When a child holds the legs of a walking toy, its drive has to slip here. A nylon gear runs free on the crank shaft, and a coil spring presses it against this ring, which turns with the shaft. Origin: shaft axis, at the floor of the gear's recess; distances toward the ring.

- Recess: 14.2 mm across, 1.8 mm deep. Its floor will be shaped to match the ring.
- Slip at about 0.08 N m, in either direction, many times over. The spring can be chosen to suit.
- Shaft: 3.5 mm, with one flat 1.25 mm from the axis.
- The ring's thrust goes into a 6 mm journal whose end face lies at 4.5 mm.
- Another gear's teeth pass 3.8 mm from the axis, from 2.4 to 4.4 mm.
- 100,000 a year.

The slip torque comes from ramps and not from flat friction, so grease changes it less. Ten teeth, 0.6 mm high with 35 degree flanks on both sides, lie at a mean radius of about 5.3 mm. With a friction of 0.2, slipping at 0.08 N m asks the spring for 0.08/(0.0053 × tan 46°) = 15 N. That is to be tested.

Acetal slides well on the nylon gear and stands repeated slipping. The ring is 13 mm across, so it runs 0.6 mm clear inside the recess. The mould's gate sits on that free rim, where its mark touches nothing.

A hub carries the thrust to the journal. It is 6.6 mm across, because the passing gear leaves a radius of only 3.8 mm. The bore has a flat that keys on the shaft's, with 0.1 mm of play and a lead-in for assembly.

The part in FreeCAD (millimetres):

```python
"""Clutch ring. Keyed on the shaft's flat; its hub bears on the journal. The shaft's axis is z, the floor of the gear's recess lies at z = 1.1, and the hub points to +z."""

import math
import FreeCAD as App
import Part
from FreeCAD import Vector

CRANK_D, CRANK_FLAT = 3.5, 0.5  # the shaft's diameter, and how deep its flat is cut
CLUTCH_R, CLUTCH_X, CLUTCH_TEETH, CLUTCH_TOOTH, CLUTCH_RAMP = 6.5, (1.1, 2.9), 10, 0.6, 35
JOURNAL_X = 5.6


def tan(degrees):
    return math.tan(math.radians(degrees))


def pad(points, root, tip):
    """An outline of (y, z) points drawn along x from root to tip."""
    spots = [Vector(root, a, b) for a, b in points]
    face = Part.Face(Part.makePolygon(spots + spots[:1]))
    return face.extrude(Vector(tip - root, 0, 0))


def bore(d, mouth, end, lead, before=0.3):
    """A hole along +z with a lead-in at its mouth."""
    r = d / 2
    cone = Part.makeCone(r + lead + before, r, lead + before, Vector(0, 0, mouth - before))
    hole = Part.makeCylinder(r, end - mouth - lead, Vector(0, 0, mouth + lead))
    # the seam lies toward +y, where the flat takes it away
    return cone.fuse(hole).rotated(Vector(0, 0, 0), Vector(0, 0, 1), 90)


def clutch_teeth():
    face, tip = CLUTCH_X[0], 0.15
    foot = tip + (CLUTCH_TOOTH + 0.05) / tan(CLUTCH_RAMP)
    ridge = pad([(-foot, face + 0.05), (foot, face + 0.05), (tip, face - CLUTCH_TOOTH), (-tip, face - CLUTCH_TOOTH)], 4.2, CLUTCH_R - 0.2)
    return [ridge.rotated(Vector(0, 0, 0), Vector(0, 0, 1), 360 * k / CLUTCH_TEETH) for k in range(CLUTCH_TEETH)]


def flatted_bore(mouth, end, play):
    """A hole along z for the crank shaft, with a lead-in; its flat lies toward +y."""
    flat = CRANK_D / 2 - CRANK_FLAT + play / 2
    land = [(flat + 0.3, mouth), (flat, mouth + 0.3), (flat, end + 1), (5, end + 1), (5, mouth - 1), (flat + 0.3, mouth - 1)]
    return bore(CRANK_D + play, mouth, end, lead=0.3).cut(pad(land, -5, 5))


disc = Part.makeCylinder(CLUTCH_R, CLUTCH_X[1] - CLUTCH_X[0], Vector(0, 0, CLUTCH_X[0]))
hub = Part.makeCylinder(6.6 / 2, JOURNAL_X - CLUTCH_X[1], Vector(0, 0, CLUTCH_X[1]))
ring = disc.multiFuse([hub, *clutch_teeth()]).removeSplitter()
ring = ring.cut(flatted_bore(CLUTCH_X[0], JOURNAL_X + 1, 0.1)).removeSplitter()

result = ring
Part.show(result)
```
